This crank moves the slider that works a toy robot's legs and arms. It is also the driven half of a slipping clutch.

Depths are from the outer face of the gear case's front wall, on the crank axis.
- The wall is 1.5 mm thick. Its bearing hole is 13.45 mm across, and the crank goes in from behind.
- Slider: 0.2 to 2.2 mm in front, with a cross slot 4.2 mm wide. Its stroke is 9 mm.
- Shaft: 3 mm steel, knurled, ending 2.2 mm behind the face. It turns with the crank.
- Clutch gear: its face lies 8.6 mm behind. Eight radial dogs stand on it, 0.6 mm high and 2 mm wide at the foot, with flanks at 35° to the axis, between radii of 4.4 and 7.2 mm. A spring between it and a collar on the shaft pushes it forward.
- The clutch slips at 170 N mm. Forced legs and arms can together put 72 N on the slider.
- 10 rpm; 200,000 a year.

Half the stroke is the throw, 4.5 mm, and the slot takes a 4 mm pin. That pin reaches out to 6.5 mm from the axis, just inside a journal of 13.2 mm. So pin and journal can be one moulding and still pass through the case from behind. A wider shoulder behind the journal keeps the crank from coming forward through the wall.

Acetal slides well on the ABS case and, with grease at 10 rpm, on the acetal gear and slider too. With 72 N in the middle of the slider, 1.2 mm from the wall's face, the pin sees 86 N mm. On a 4 mm pin with a 1.8 mm core hole that is about 14 MPa.

The rear face has eight notches that match the dogs, with 0.02 mm to spare. The shaft is pressed 6.4 mm deep into a 2.95 mm hole that stays closed at the front.

A solid disc this thick would sink and go out of round, so a ring-shaped hollow from the front separates hub from rim, and the pin is cored.

The model, in build123d:

```python
"""Crank. The pin lies on +x. The rear face, with the notches, is at z = 0, and +z points to the front; the outer face of the case's wall is at z = 8.6."""

import math
from build123d import *

FRONT, REAR = -1, 1  # in the toy, the front lies toward -y; sizes named _Y are places along that axis
THIN = 1.5  # the gear case's wall
DRAFT = 0.6  # bosses, ribs and bores
RUN = 0.25  # play of a moulded pivot
GRIP = 0.05
SHAFT_D = 3
CASE_Y = {REAR: 16.3, FRONT: -11.2}
CRANK_THROW, CRANK_PIN, CRANK_R, CRANK_JOURNAL, CRANK_Y = 4.5, 4, 7.5, 13.2, -2.6
DOGS = 8
DOG_H = 0.6
DOG_R = (4.4, 7.2)
CRANK_SHAFT_Y = (-9, 16)
PLATE_Y = (-11.4, -13.4)


def slope(degrees):
    return math.tan(math.radians(degrees))


def polar(radius, degrees, about=(0, 0)):
    return about[0] + radius * math.cos(math.radians(degrees)), about[1] + radius * math.sin(math.radians(degrees))


def inset(points, by):
    """The polygon with each edge moved inward; by is one size, or one for each edge."""
    count = len(points)
    by = by if isinstance(by, list) else [by] * count
    turn = math.copysign(1, sum(a[0] * b[1] - b[0] * a[1] for a, b in zip(points, (*points[1:], points[0]))))
    lines = []
    for a, b, move in zip(points, (*points[1:], points[0]), by):
        long = math.dist(a[:2], b[:2])
        nx, nz = -turn * (b[1] - a[1]) / long, turn * (b[0] - a[0]) / long
        lines.append((nx, nz, nx * a[0] + nz * a[1] + move))
    return [((c * e - b * f) / (a * e - b * d), (a * f - c * d) / (a * e - b * d)) for (a, b, c), (d, e, f) in zip((lines[-1], *lines), lines)]


def fore(u, v, w):
    """Outlines of pieces that are pulled along y are drawn in x and z."""
    return Vector(u, w, v)


def upright(u, v, w):
    return Vector(u, v, w)


def prism(points, start, end, draft=DRAFT, frame=fore):
    """A polygon drawn at start and narrowing toward end."""
    ends = ((points, start), (inset(points, abs(end - start) * slope(draft)), end))
    return Solid.make_loft([Wire.make_polygon([frame(*p[:2], w) for p in outline]) for outline, w in ends], ruled=True)


def bar(a, b, width):
    """The outline of a strip from a to b."""
    du, dv = ((q - p) * width / 2 / math.dist(a, b) for p, q in zip(a, b))
    return ((a[0] + dv, a[1] - du), (b[0] + dv, b[1] - du), (b[0] - dv, b[1] + du), (a[0] - dv, a[1] + du))


def pin(at, d, start, end, draft=DRAFT, frame=fore):
    """A round boss or hole of diameter d at start, narrowing toward end (widening, if the draft is negative)."""
    base = Plane(frame(*at, start), z_dir=frame(0, 0, end - start))
    if not draft:
        return Solid.make_cylinder(d / 2, abs(end - start), base)
    return Solid.make_cone(d / 2, d / 2 - abs(end - start) * slope(draft), abs(end - start), base)


def turned(profile, axis=Axis.Z):
    """A profile of (radius, height) turned about an axis."""
    return Plane(axis.position, z_dir=axis.direction) * Solid.revolve(Face(Wire.make_polygon([(r, 0, h) for r, h in profile])), 360, Axis.Z)


def bore(d, z0, z1, lead=0.25, draft=0):
    """A hole along z with a lead-in at z0."""
    way = math.copysign(1, z1 - z0)
    return turned(((0, z0), (d / 2 + lead, z0), (d / 2, z0 + way * lead), (d / 2 - (abs(z1 - z0) - lead) * slope(draft), z1), (0, z1)))


def dogs(z, grow=0.0):
    """The clutch's ridges; their flanks let go at about 0.17 N m."""
    return [prism(bar(polar(DOG_R[0] - grow, 360 * (k + 0.5) / DOGS), polar(DOG_R[1] + grow, 360 * (k + 0.5) / DOGS), 2 + 2 * grow), z, z + DOG_H + grow, 35, upright) for k in range(DOGS)]


wall, end, tip = CRANK_Y - CASE_Y[FRONT] - THIN - RUN, CRANK_Y - CASE_Y[FRONT], CRANK_Y - PLATE_Y[1] + 0.6
with BuildPart() as crank:
    with BuildSketch(Plane.XZ):
        Polygon((0, 0), (CRANK_R + 0.3, 0), (CRANK_R + 0.1, wall), (CRANK_JOURNAL / 2, wall), (CRANK_JOURNAL / 2, end), (5.4, end), (5.2, 2.2), (3.1, 2.2), (2.9, end - 0.4), (0, end - 0.4), align=None)
    revolve(axis=Axis.Z)
    add([pin((CRANK_THROW, 0), CRANK_PIN, end, 2, -DRAFT, upright), pin((CRANK_THROW, 0), CRANK_PIN, end, tip, 0, upright)])
    add([bore(SHAFT_D - GRIP, 0, CRANK_Y - CRANK_SHAFT_Y[0] + 0.3), pin((CRANK_THROW, 0), 1.9, tip, 4, DRAFT, upright), *dogs(0, 0.02)], mode=Mode.SUBTRACT)

result = crank.part
```
